Behind the rubber face of a 300 mm suction pad sits a stiff backing. It hangs on four sprung studs and lets the air out. Some of these pads are carried and fitted by hand, so weight counts.

- Datum: the pad's centre. Studs at (±68, ±30) mm stand on the back with 18 mm feet; an M8 screw through each reaches 13 mm into this part.
- Rubber face: stretched over a rim 264 mm across and 10 mm thick, with hooks that grip 8 mm inward behind it.
- Air port at (0, 62): a G1/4 elbow from behind and a G1/4 strainer from the front, each with 8 mm of thread.
- Load: 2 kN through the studs, in any direction, with up to 80 kPa of vacuum on the front.
- No leak from back to front. Outdoors.
- 320 a year.

Weight and airtightness decide this piece. In 6061-T6 it weighs about 2.54 kg; steel would be near 7.4. It is turned from a sawn slice, which needs no tooling.

The screws and the port want depth, but the rubber wants a 10 mm rim. So the middle is a hub 22 mm thick and 200 mm across at the back, sloping down to the rim at 212 mm. That leaves a flat ring 25 mm wide, ample for the 8 mm hooks and for the fingers that fit them.

The M8 holes are blind: 15 mm of thread for the screws' 13, and 19.5 mm to the drill's point. The 2.5 mm left below keeps the vacuum in without any sealant. The port goes right through, and 22 mm holds both 8 mm studs with 6 mm between them. The rim's front edge is bevelled by 1 mm so that it doesn't cut the rubber. Its back edge has the same bevel, since the hooks bend round it and a sharp corner can cut them. The disc stays bare, since 6061 stands the weather.

The model, in CadQuery:

```python
"""Pad disc."""

import cadquery as cq

G14 = 13.16
STUDS = [(x, y) for x in (-68, 68) for y in (-30, 30)]
PAD_DISC_D, PAD_DISC_T, PAD_HUB_D, PAD_RIM_T = 264, 22, 200, 10
PAD_PORT = 62


def spin(profile):
    """Revolves (radius, height) corners about the z axis."""
    return cq.Workplane("XZ").polyline(profile).close().revolve(360, (0, 0, 0), (0, 1, 0))


def blind_hole(mouth, size, core, thread, deep):
    """A tapped hole that runs down from the mouth and ends in the drill's point."""
    return spin([(0, 0), (size / 2, 0), (size / 2, -thread), (core / 2, -thread), (core / 2, 0.3 * core - deep), (0, -deep)]).translate(mouth)


STUD_TAP, STUD_DRILL = 15, 19.5
PAD_DISC_OUTSIDE = [(PAD_DISC_D / 2 - 1, 0), (PAD_DISC_D / 2, 1), (PAD_DISC_D / 2, PAD_RIM_T - 1), (PAD_DISC_D / 2 - 1, PAD_RIM_T), (PAD_HUB_D / 2 + 6, PAD_RIM_T), (PAD_HUB_D / 2, PAD_DISC_T)]

disc = spin([(0, 0), *PAD_DISC_OUTSIDE, (0, PAD_DISC_T)])
disc = disc.cut(cq.Workplane("XY").center(0, PAD_PORT).circle(G14 / 2).extrude(PAD_DISC_T))
for x, y in STUDS:
    disc = disc.cut(blind_hole((x, y, PAD_DISC_T), 8, 6.8, STUD_TAP, STUD_DRILL))

result = disc
```
